Two lead batteries of 35 kg each stand side by side in a vehicle. One part across their tops must keep them down when a lorry's jolt throws them upward with 1 g, about 700 N in all.

- Together the batteries are 356 mm wide, and their tops are level.
- A 12 mm rod stands on each side, 192 mm from the middle. The rods end 8 mm above the batteries, in M6 threads.
- A foam pad, 30 mm wide and 350 mm long, fills those 8 mm. It needs a flat face to stick to.
- The carrying handles begin 65 mm to each side of the part's centre line, and must stay free.
- The part comes off for every battery change.
- 120 a year.

The jolt bends the bar between its rods. Half the load, 350 N, acts about 104 mm inside each rod, which makes 36 N m. A flat strip 44 by 3 mm would see about 550 MPa and fold. With its edges turned up to a height of 20 mm, the same sheet sees about 60 MPa.

So the bar is a channel of 3 mm stainless 304, laser cut and folded twice: 400 mm long, 44 mm wide and open at the top. Battery fumes and damp do not call for paint on it.

The flat side faces down and takes the 30 mm pad. At 44 mm wide, the bar stays well clear of the handles. Two 6.6 mm holes, 384 mm apart, sit over the rods. Their screw heads lie between the flanges, where a key reaches them from above. Two screws free the bar.

The model, in CadQuery:

```python
"""Battery bar."""

import cadquery as cq

FREE = {3: 3.4, 4: 4.5, 5: 5.5, 6: 6.6, 8: 9, 10: 11}  # ISO 273 clearance holes
SIDES = (1, -1)  # left, right

BATTERY_ROD_Y = 192
BAR_L = 400
BAR_W = 44
BAR_H = 20
BAR_T = 3
BAR_R = 4  # inner bend radius

channel = (
    cq.Workplane("XY")
    .box(BAR_W - 2 * BAR_T, BAR_L, BAR_H - BAR_T, centered=(True, True, False))
    .edges("|Y and <Z")
    .fillet(BAR_R)
    .translate((0, 0, BAR_T))
)

bar = (
    cq.Workplane("XY")
    .box(BAR_W, BAR_L, BAR_H, centered=(True, True, False))
    .edges("|Y and <Z")
    .fillet(BAR_R + BAR_T)
    .cut(channel)
    .faces("<Z")
    .workplane(origin=(0, 0, 0))
    .pushPoints([(0, s * BATTERY_ROD_Y) for s in SIDES])
    .hole(FREE[6])
)

result = bar
```
